The user sets a mower's cutting height by turning this part from below with a 6 mm hexagon key. It passes through the case wall and raises or lowers the cutting unit. Heights are in mm above the wall's lower face, on the part's axis.

- Wall and boss: a Ø10.3 hole from 0 to 8, with a 10 × 1.5 O-ring at its lower mouth.
- Below the wall lie a flat washer, 2 thick, and a spring washer, Ø10.2 × 16, working at 0.8. Above the boss lies a second 2 mm washer.
- The cutting unit has an M8 × 1.25 nut, 20.5 long. Its lower end moves from 32 to 67, and both ends of travel need a positive stop.
- Load: 13 N hanging weight plus seal friction; 3 N m from the key against a stop.
- Room: Ø22 below the wall, down to −24; up to 105 above.
- Wet grass below.
- 8,000 a year.

A thread can't run in an O-ring, so the part is a shoulder screw: a plain Ø10 shank through the wall and M8 thread above. The shank ends at height 32, where its shoulder stops the nut at the bottom. The thread runs to 96, which leaves room for a locked nut as the upper stop.

The Ø18 × 7 head covers the spring washer and holds a hexagon socket 4.5 mm deep. A groove of Ø9.6 × 1.1 sits just above the upper washer. Its circlip carries the hanging weight, and the head takes any push upward.

The weakest section is the Ø6.4 relief behind the thread. At 3 N m it sees 16 × 3,000 / (π × 6.4³) = 58 MPa in shear. The jammed thread pulls with about 3,000 / (0.2 × 8) = 1,900 N, which adds 58 MPa in tension. Together that is about 117 MPa, which stainless 304 bears. With a 1.25 mm pitch the thread holds its setting by itself.

Head and socket are cold-headed in two blows on Ø10 wire. Those blows can't also bring the end above the shoulder down to the Ø7.2 from which an M8 thread is rolled, as that takes away 48% of the section. So this end is turned down, along with the relief and the circlip's groove, and then the thread is rolled. The turning cuts away about a quarter of the wire.

The part in CadQuery (millimetres):

```python
"""Height screw. A shoulder screw for a 6 mm hexagon key: the O-ring runs on its plain shank.

z counts upward from the head's upper face, which lies 2.8 below the wall's lower face.
CAP_LOW, LEAD_BOSS_Z and LEAD_HEAD_Z are heights in the mower, where the wall's lower face is at 56.
"""

import math
import cadquery as cq

CAP_LOW = 105
LEAD_D = 8
LEAD_BOSS_Z = 64
LEAD_HEAD_Z = 53.2
LEAD_L = 99
LEAD_SHANK, LEAD_HEAD, LEAD_KEY, LEAD_RELIEF, LEAD_WASHER = 10, (18, 7), (6, 4.5), (6.4, 2), (10.5, 20, 2)
LEAD_CLIP = (9.6, 1.1)  # groove to DIN 471
NUT_DROP = 17

LEAD_SHOULDER = CAP_LOW - NUT_DROP - LEAD_HEAD_Z
LEAD_GROOVE = LEAD_BOSS_Z + LEAD_WASHER[2] - 0.1 - LEAD_HEAD_Z
LEAD_HEAD_PROFILE = [
    (0, -LEAD_HEAD[1]),
    (LEAD_HEAD[0] / 2 - 0.6, -LEAD_HEAD[1]),
    (LEAD_HEAD[0] / 2, 0.6 - LEAD_HEAD[1]),
    (LEAD_HEAD[0] / 2, 0),
    (LEAD_SHANK / 2 + 0.2, 0),
    (LEAD_SHANK / 2, 0.2),
]

r, shank, groove, relief, start = LEAD_D / 2, LEAD_SHANK / 2, LEAD_CLIP[0] / 2, LEAD_RELIEF[0] / 2, LEAD_SHOULDER + LEAD_RELIEF[1]
screw = (
    cq.Workplane("XZ")
    .polyline([
        *LEAD_HEAD_PROFILE,
        (shank, LEAD_GROOVE),
        (groove, LEAD_GROOVE),
        (groove, LEAD_GROOVE + LEAD_CLIP[1]),
        (shank, LEAD_GROOVE + LEAD_CLIP[1]),
        (shank, LEAD_SHOULDER - 0.2),
        (shank - 0.2, LEAD_SHOULDER),
        (relief, LEAD_SHOULDER),
        (relief, start),
        (r, start),
        (r, LEAD_L),
        (0, LEAD_L),
    ])
    .close()
    .revolve(360, (0, 0), (0, 1))
)
hex_socket = (
    cq.Workplane("XY", origin=(0, 0, -LEAD_HEAD[1]))
    .polygon(6, LEAD_KEY[0] / math.cos(math.radians(30)))
    .extrude(LEAD_KEY[1])
)

result = screw.cut(hex_socket)
```
